In a tugger's suspension, this piece sits between the swivelling drive below and the springs above. Datum: the swivel axis; y toward the tail, in mm.

- Below: slewing ring, six M5 on a 105 circle, the first on x. A 38 tube turns through the middle.
- Above: four springs in 52 cups at (±56, ±78), each with a 10 bolt through it; 1,130 N in all at full bump.
- Two rail uprights, M8 from below at x ±113, y −39 and −60. Each brings 66 N m about x, and must be adjustable before tightening.
- The uprights, with their rails, reach down past this piece at x 95 to 131, y −28 to 10. Carriages and hangers slide past at x over 86, y −7 to 72.
- Stop posts: M8 at (±77, −21). Encoder: M4 at (0, ±44). Cable pan: M4 at (±113, −90) and (±18, 92).
- 200 a year, indoors, damp floor.

Everything here bolts to one flat level, so a single plate will do: 12 mm S235, laser-cut and zinc-plated.

The neighbours draw the outline. At the front it is 262 mm wide to carry both uprights, and stops at y −29, 1 mm short of where they reach down. Behind that it narrows to 164 mm, which leaves 4 mm to the sliding hangers and still supports the spring cups fully.

The uprights' 66 N m twists each front wing, a strip 75 × 12 mm: 66,000 / (0.3 × 75 × 144) = 20 MPa. That is low, and the stiffness keeps the rails parallel.

M8 holes are 9 mm, so the uprights can float until their carriages run freely and are tightened last. Spring bolts get 12 mm holes, and the tube a 44 mm one with 3 mm all round. Encoder and pan screw into M4 threads, all tapped in one jig. An opening of 56 × 30 mm lies between the front springs.

CAD program (build123d, mm):

```python
"""Sprung plate. The rails' uprights float in their holes, and are screwed tight last, with the carriages on the rails."""

import math
from build123d import *

STOP_ARM_W = 20
OUTER_PCD = 105
SPRUNG_T = 12
BUFFER_D = 22
BUFFER_X = 77
BUFFERS = [(x, -(STOP_ARM_W + BUFFER_D) / 2) for x in (-BUFFER_X, BUFFER_X)]
SPRING_X = 56
SPRING_Y = 78
SEATS = [(x, y) for x in (-SPRING_X, SPRING_X) for y in (-SPRING_Y, SPRING_Y)]
CUP_D = 52
EDGE_X = SPRING_X + CUP_D / 2
EDGE_Y = SPRING_Y + CUP_D / 2
SHOULDER_D = 10
GUIDE_X = 113
GUIDE_Y = -12
UPRIGHT_W = 36
UPRIGHT_T = 16
UPRIGHT_SCREW_Y = (-27, -48)
PAN_SCREWS = [(side * x, y) for side in (-1, 1) for x, y in ((GUIDE_X, -90), (18, 92))]
TUBE_D = 38
ENCODER_SCREW_Y = 44
UP = (0, 0, 1)
ON = (Align.CENTER, Align.CENTER, Align.MIN)
CLEAR = {3: 3.4, 4: 4.5, 5: 5.5, 6: 6.6, 8: 9}


def circle_of(pcd, count, start=0):
    return [(pcd / 2 * math.cos(a), pcd / 2 * math.sin(a)) for a in (math.radians(start + 360 * k / count) for k in range(count))]


def outline(*corners):
    """A sketch through corners (u, v); a third number rounds that corner."""
    with BuildSketch() as sketch:
        Polygon(*[corner[:2] for corner in corners], align=None)
        for u, v, *radius in corners:
            if radius:
                fillet(sketch.vertices().sort_by_distance((u, v, 0))[0], radius[0])
    return sketch.sketch


def holes(mouths, way, d, depth, sink=0):
    """Holes from each mouth along way, countersunk at 90 degrees to the diameter sink."""
    with Locations(*[Plane(mouth, z_dir=way) for mouth in mouths]):
        Cylinder(d / 2, depth, align=ON, mode=Mode.SUBTRACT)
        if sink:
            Cone(sink / 2, d / 2, (sink - d) / 2, align=ON, mode=Mode.SUBTRACT)


def both(size):
    return -size, size


def mirrored(*half):
    """An outline from its half on +x."""
    return outline(*half, *[(-x, *rest) for x, *rest in half[::-1]])


def at_guides(points):
    return [(side + x, GUIDE_Y + y) for side in both(GUIDE_X) for x, y in points]


wing, heel, waist = GUIDE_X + UPRIGHT_W / 2, GUIDE_Y - UPRIGHT_T - 1, BUFFER_X + BUFFER_D / 2 + 2
with BuildPart() as plate:
    with BuildSketch():
        add(mirrored((wing, -EDGE_Y, 20), (wing, heel, 2), (waist, heel, 4), (waist, -16, 4), (EDGE_X, -8, 4), (EDGE_X, EDGE_Y, 20)))
        with Locations((0, -SPRING_Y)):
            RectangleRounded(56, 30, 8, mode=Mode.SUBTRACT)
    extrude(amount=SPRUNG_T)
    holes([(0, 0)], UP, TUBE_D + 6, SPRUNG_T)
    holes(SEATS, UP, SHOULDER_D + 2, SPRUNG_T)
    holes(circle_of(OUTER_PCD, 6), UP, CLEAR[5], SPRUNG_T)
    holes(BUFFERS + at_guides([(0, y) for y in UPRIGHT_SCREW_Y]), UP, CLEAR[8], SPRUNG_T)
    holes([(0, y) for y in both(ENCODER_SCREW_Y)] + PAN_SCREWS, UP, 4, SPRUNG_T)

result = plate.part
```
